- The seat on which a steel diaphragm shuts off high-purity gas.
- Datum: the floor of its groove in the steel valve body. The groove is 8 mm inside and 13 mm outside diameter.
- Metal lands border the groove: 1.58 mm above the floor at 8 mm diameter, and 1.79 mm at 12.6 mm. A ring punch can drive the outer land inward by 0.2 mm over its top 0.5 mm.
- Diaphragm: pressed down by a piston with a 40 mm crown radius. Shut, its underside stands 1.78 mm above the floor at 8 mm diameter, and 1.99 mm at 12.6 mm.
- Load: up to 2,100 N from the handle. A heavier hand must not crush it.
- 35 bar, and vacuum when purged, which must not lift it out. Nitrogen, argon, helium.
- 400 a year.

The ring takes the full 2,100 N, so its whole top face is made to bear. The face is dished to the piston's crown, rising 0.2 mm from bore to rim. On 74 mm² that gives 28 MPa. PTFE would creep away under it, so the ring is turned from the harder PCTFE.

- **Height:** 1.83 mm at the bore and 2.04 mm at the rim, so the shut diaphragm squeezes it by 0.05 mm.
- **Standing proud:** the face is 0.25 mm above the lands. Under a heavier hand the diaphragm comes down on metal after another 0.2 mm, while the ring stays shut in by its groove.
- **Outside:** 13.06 mm, a light press in the 13 mm groove, with a chamfered foot to start it.
- **Shoulder:** the upper 0.5 mm of the wall below the land leans in to 12.6 mm. The punched land closes over this slope and holds the ring against purge vacuum.

CAD program (build123d, mm):

```python
"""Valve seat large. Z = 0 is the valve's flow axis, 8.5 mm below the groove's floor."""

import math
from types import SimpleNamespace as Sizes
from build123d import *

HALF_TUBE = Sizes(d=12.7, wall=1.2, bend=38)
HALF_SEAL = Sizes(name="large", tube=HALF_TUBE, thread=22.23, pitch=1.814, bore=10.2, bead=14.5, head=18.8, collar=20, shoulder=5,
                  neck=15.2, nose=19.4, back_bore=15.5, gland=38, short_gland=32, af=27, nut=22.4, mouth=14.2, male_af=23.8,
                  male_hexagon=19, male=25.5, gasket=(19.8, 11.2), tee_block=18, tee_run=21.5)
HALF_VALVE = Sizes(name="large", seal=HALF_SEAL, w=37, end=38.5, orifice=7, seat=13, chamber=25, diaphragm=27, stroke=0.75,
                   sag=0.2, thread=30, af=32, gallery=5, outlet=4.8, holes=((-9.9, -9.9), (9.9, 9.9)), riser=38, feet=64,
                   screws=((-26, 10), (26, -10)), handle="Blue handle", foil=0.15)
VALVE = Sizes(base=-16, floor=8.5, thread_z=12.5, bonnet_z=16, top=21, pitch=1, hexagon_top=28, hexagon_chamfer=15, neck=18,
              neck_top=36, vent_z=24.8, leaves=3, preload=0.05, bead=0.5, spare=0.35, outlet_turn=16, edge=1)
VALVE_SEAT = Sizes(w=2.5, proud=0.25, squeeze=0.05)
STAKE = Sizes(lip=0.2, h=0.5, groove=0.4)  # a ring punch, so far outside the seat, drives the outer land over its shoulder
PISTON = Sizes(d=14, z=11.4, face=3, crown=40, top=18.2, slot=6, slot_h=1.5, throat=4)  # its T-slot hangs on the stem's button
PRESS = 0.02  # interference of a press fit
LEAD_IN = 0.3  # on what is pressed in


def outline(plane, *points):
    """A closed outline. (u, v, r) rounds that corner; (u, v, um, vm) is reached by an arc through (um, vm)."""
    with BuildSketch(plane) as sketch:
        with BuildLine():
            for a, b in zip(points, points[1:] + points[:1]):
                if len(b) == 4:
                    ThreePointArc(a[:2], b[2:], b[:2])
                elif math.dist(a[:2], b[:2]) > 1e-6:
                    Line(a[:2], b[:2])
        make_face()
        for u, v, r in (p for p in points if len(p) == 3):
            fillet(sketch.vertices().sort_by_distance((u, v, 0))[0], r)
    return sketch.sketch


def section(*points):
    """The half section of a piece that is turned about Z, as (radius, z)."""
    return outline(Plane.XZ, *points)


def steps(*rows):
    """Section points of diameters in a row, each given as (diameter, from, to)."""
    return [(d / 2, z) for d, *ends in rows for z in ends]


def valve_stack(v):
    return VALVE.leaves * v.foil


def valve_ledge(v):
    """Where the diaphragm's rim lies."""
    return PISTON.z - v.stroke - valve_stack(v) + v.sag


def piston_rise(r):
    """Of its crowned face, at that radius."""
    return PISTON.crown - math.sqrt(PISTON.crown ** 2 - (r - PISTON.face / 2) ** 2)


def seat_top(v, r):
    """The seat's face at that radius; it is dished to the piston's crown."""
    return valve_ledge(v) - v.sag + piston_rise(r) + VALVE_SEAT.squeeze


def seat_lands(v):
    """Where the metal lands meet the seat, inside and outside it, each as (radius, z)."""
    return [(r, seat_top(v, r) - VALVE_SEAT.proud) for r in (v.seat / 2 - VALVE_SEAT.w, v.seat / 2 - STAKE.lip)]


v = HALF_VALVE

c, ((inner, _), (outer, land)) = VALVE, seat_lands(v)
with BuildPart() as part:
    revolve(section((inner, c.floor), (v.seat / 2 - LEAD_IN, c.floor),
                    *steps((v.seat + 3 * PRESS, c.floor + LEAD_IN, land - STAKE.h)), (outer, land),
                    (outer, seat_top(v, outer)), (inner, seat_top(v, inner))), Axis.Z)

result = part.part
```
